- Closes the opening in a drone's crown through which the battery is changed, in the field and without tools.
- Datum: centre of the opening, at the crown's highest level.
- Opening: 211 mm across, 150 fore and aft, corner radius 12 mm. The skin curves down by about 18 mm at its sides, and the lid must lie flush with it.
- A ledge 6 mm wide runs round inside, about 4 mm below the skin's outside, with a sponge strip 5 mm wide and 3 mm thick to be squeezed to about 2.
- Two bought quarter-turn latches with M28 bodies, nuts 34 mm across flats and cams reaching 31 mm catch under keepers on the centreline, 73.5 mm fore and aft of the datum.
- Battery: top 23 mm below the datum. Its handle, 110 x 20 mm, rises across the middle to 7.2 mm below. A foam pad, 7 mm thick and stuck under the lid, holds the pack down by it.
- Rain, sun and rotor wash.
- 100 a year.

To lie flush, the lid copies the shell's double curve. Sintered PA12 follows any curve without a mould, and it allows ribs underneath, which a formed sheet would not.

The plate is 210 x 149 mm, so 0.5 mm of gap runs all round. It is 2 mm thick. That leaves 5.2 mm between lid and handle, and the 7 mm pad is squeezed by 1.8, which presses the pack down.

A 2 mm plate of this size would bow between the latches and open the seal at the sides. Two ribs, 4 mm thick and 176 mm long, run across it and reach down to a level 20 mm below the datum, which is still 3 mm above the battery. They lie 21 mm either side of the middle, clear of the pad and of the latches' nuts.

The seal sets the ribs' size. Squeezed by 1 mm, a soft sponge strip pushes back with about 20 kPa, which is 15 N along each side, 100 mm out from the latches. With ribs 2 mm thick and 8 mm deep, plate and ribs together (990 mm4, at 1,700 MPa) would give 3 mm under it, and the strip would keep only about 0.25 mm of its 1 mm of squeeze there. The ribs chosen make 13,700 mm4 and 0.2 mm of give, and leave 0.8 mm of squeeze.

The latch holes are 28.3 mm and lie 44 mm fore and aft of the middle, so a 31 mm cam reaches to 75 mm and lies under its keeper. The lid is painted white, like the shell's colour.

CAD program (CadQuery, mm):

```python
"""Battery lid. The drone's nose points to -y and z points up; the datum, the opening's centre at the crown's highest level, lies at (0, -1, 143)."""

import cadquery as cq

PRINT_PLAY = 0.3  # of a latch's body in its sintered hole
EGG = [(-312, 0), (-309, 32), (-301, 63), (-281, 93), (-245, 115), (-200, 128), (-145, 139), (-80, 150), (-10, 158), (60, 162), (125, 160), (185, 151),
       (238, 130), (281, 97), (309, 53), (320, 0)]
CANOPY_ROWS = [(0, 165, -315, 323), (30, 162, -312, 320), (56, 157, -299, 306), (78, 150, -277, 283), (96, 140, -252, 257), (110, 129, -227, 229),
               (120, 117, -206, 202), (125, 105, -190, 178), (128, 96, -178, 156), (135, 90, -163, 126), (141, 82, -147, 94), (143, 71, -132, 62)]
SHELL_WALL = 2
CANOPY_TOP = CANOPY_ROWS[-1][0]
LID_W, LID_L, LID_R, LID_GAP = 211, 150, 12, 0.5
LID_RIB_Y = 21
LID_RIB_L = 176
LID_RIB_T = 4
LID_RIB_LOW = 20  # the ribs' level lower edge, measured down from the crown's top
LATCH_Y = 44
LATCH_D = 28
BATTERY_Y = -1


def egg(z, half, nose, tail):
    full, front, rear = max(w for _, w in EGG), EGG[0][0], EGG[-1][0]
    side = [cq.Vector(w * half / full, nose + (y - front) * (tail - nose) / (rear - front), z) for y, w in EGG]
    return side + [cq.Vector(-p.x, p.y, z) for p in side[-2:0:-1]]


def egg_wire(points):
    steps = [0]
    seam = egg(*CANOPY_ROWS[0])
    for a, b in zip(seam, seam[1:] + seam[:1]):
        steps.append(steps[-1] + (b - a).Length / 100)
    return cq.Wire.assembleEdges([cq.Edge.makeSpline(points, periodic=True, parameters=steps)])


def egg_levels(rows, inset):
    """The outline at each level, moved square to the skin by inset; the first and the last stay level."""
    grid, levels = [egg(*row) for row in rows], []
    way = 1 if rows[-1][0] > rows[0][0] else -1
    for k, ring in enumerate(grid):
        below, above, moved = grid[max(k - 1, 0)], grid[min(k + 1, len(grid) - 1)], []
        for i, p in enumerate(ring):
            along = (ring[(i + 1) % len(ring)] - p).normalized() + (p - ring[i - 1]).normalized()
            q = p - along.cross(above[i] - below[i]).normalized() * (inset * way)
            moved.append(cq.Vector(q.x, q.y, p.z if k == 0 else p.z - inset * way if k == len(grid) - 1 else q.z))
        levels.append(egg_wire(moved))
    return levels


def eased(rows):
    """Twice the rows, with their corners cut: a loft through few rows ripples."""
    cuts = [tuple(u + (v - u) * t for u, v in zip(a, b)) for a, b in zip(rows, rows[1:]) for t in (0.25, 0.75)]
    return [rows[0], *cuts, rows[-1]]


def canopy_body(inset=0):
    return cq.Workplane(obj=cq.Solid.makeLoft(egg_levels(eased(CANOPY_ROWS), inset)))


crown = cq.Workplane("XY", origin=(0, BATTERY_Y, CANOPY_TOP))

ribs = crown.rarray(1, 2 * LID_RIB_Y, 1, 2).box(LID_RIB_L, LID_RIB_T, 2 * LID_RIB_LOW)
latches = crown.rarray(1, 2 * LATCH_Y, 1, 2).circle((LATCH_D + PRINT_PLAY) / 2).extrude(5, both=True)

lid = (
    cq.Workplane("XY", origin=(0, BATTERY_Y, CANOPY_TOP - 50))
    .box(LID_W - 2 * LID_GAP, LID_L - 2 * LID_GAP, 55, centered=(True, True, False))
    .edges("|Z")
    .fillet(LID_R - LID_GAP)
    .intersect(canopy_body())
    .cut(canopy_body(SHELL_WALL).cut(ribs))
    .cut(latches)
)

result = lid
```
